Pipe leaves a pipe handler's trough over this end piece, which also joins the trough's sides. Heights are from the trough's sliding face, widths from its centre plane. The pipe's way is a V of 140°, lowest at 333 mm and made of 6 mm sheet. Two channels form the sides: webs from 160 to 168 mm out, flanges to 230 mm, from 12 to 392 mm high. Under them lie two runners, 12 mm thick and from 156 to 276 mm out, which end flush with the channels; their undersides are the sliding face. The part closes the channels' front ends, must stay clear of the sliding face, and must not stand above the V. As a joint passes the end, its whole weight of 26.7 kN can bear on the V at the tip. The trough works outdoors; 12 are built a year.

The part has to hold a V to its shape and tie two channels, all in one plane, so it is a flat plate: 12 mm S355, laser-cut, welded across the trough's end and painted.

Its top edge follows the V at 20° a side and levels off at the channels' tops, so the pipe meets no step. It reaches 205 mm each side. That covers the webs and leaves 25 mm of each flange standing out for a weld. The bottom edge stays 2 mm above the sliding face.

An opening, 220 mm wide at the bottom and 190 mm at its top, saves weight where little is carried. Above it 159 mm of plate remains under the V. The channels' webs carry the plate, 328 mm apart between their middles. As a simple beam over that span, it sees 26.7 × 0.328 / 4 = 2.19 kN m, or 43 N/mm², far below the 355 N/mm² at which the steel yields. The opening's upper corners have a 40 mm radius.

The part in build123d (millimetres):

```python
"""Tip plate, drawn lying flat: x is the width from the trough's centre plane, y the height. The sliding face is at y = 106.1."""

import math
from build123d import *

def channel(w, h, wall):
    return {"type": "channel", "w": w, "h": h, "wall": wall}


def flat_bar(w, h, r=0):
    return {"type": "rect", "w": w, "h": h, "r": r}


def round_bar(d):
    return {"type": "round", "d": d}


TROUGH_BEAM = channel(380, 70, 8)
TROUGH_RUNNER = flat_bar(120, 12)
SEAT = flat_bar(80, 25)
BAR_70 = round_bar(70)
PLATE = 12
STUB_Z = 26
PAD = (200, 70, 20)
PAD_PLAY = 0.1
SLIDE_Z = STUB_Z + BAR_70["d"] / 2 + SEAT["h"] + PAD[2] + PAD_PLAY
V_ANGLE = 20
TROUGH_HALF = 160
TROUGH_BOTTOM = SLIDE_Z + TROUGH_RUNNER["h"]
TROUGH_TOP = TROUGH_BOTTOM + TROUGH_BEAM["w"]
V_Z = 439
V_SLOPE = math.tan(math.radians(V_ANGLE))


def turned(point, centre, angle):
    """A point of a plane, turned anticlockwise about a centre."""
    arm = Vector(point[0] - centre[0], point[1] - centre[1]).rotate(Axis.Z, angle)
    return centre[0] + arm.X, centre[1] + arm.Y


def outline(*corners):
    """A polygon of corners (x, y) or (x, y, radius)."""
    with BuildSketch() as shape:
        Polygon(*(c[:2] for c in corners), align=None)
        for x, y, *radius in corners:
            if radius:
                fillet(shape.vertices().sort_by_distance((x, y, 0))[0], radius[0])
    face = shape.sketch.face()
    return face if face.normal_at().Z > 0 else -face


def mirrored(*corners):
    """The corners of a right half, followed by those of the left."""
    return [*corners, *((-c[0], *c[1:]) for c in corners[::-1] if c[0])]


def draw_plate(corners, holes=(), windows=()):
    faces = [outline(*c) for c in (corners, *windows)]
    with BuildSketch() as flat:
        add(faces[0])
        for window in faces[1:]:
            add(window, mode=Mode.SUBTRACT)
        for x, y, d in holes:
            with Locations((x, y)):
                Circle(d / 2, mode=Mode.SUBTRACT)
    return flat.sketch


def cut_plate(thickness, corners, holes=(), windows=(), slots=()):
    """A flat piece on z = 0. holes: (x, y, d); slots: (centre, radius, first angle, sweep, width)."""
    flat = draw_plate(corners, holes, windows)
    with BuildPart() as piece:
        with BuildSketch():
            add(flat)
            for centre, radius, first, sweep, width in slots:
                SlotArc(Edge.make_three_point_arc(*(turned((centre[0] + radius, centre[1]), centre, first + sweep * k / 2) for k in range(3))), width, mode=Mode.SUBTRACT)
        extrude(amount=thickness)
    return piece.part


edge = TROUGH_HALF + 45

result = cut_plate(PLATE, mirrored((0, V_Z), ((TROUGH_TOP - V_Z) / V_SLOPE, TROUGH_TOP), (edge, TROUGH_TOP, 5), (edge, SLIDE_Z + 2, 5), (110, SLIDE_Z + 2, 5), (95, 280, 40)))
```
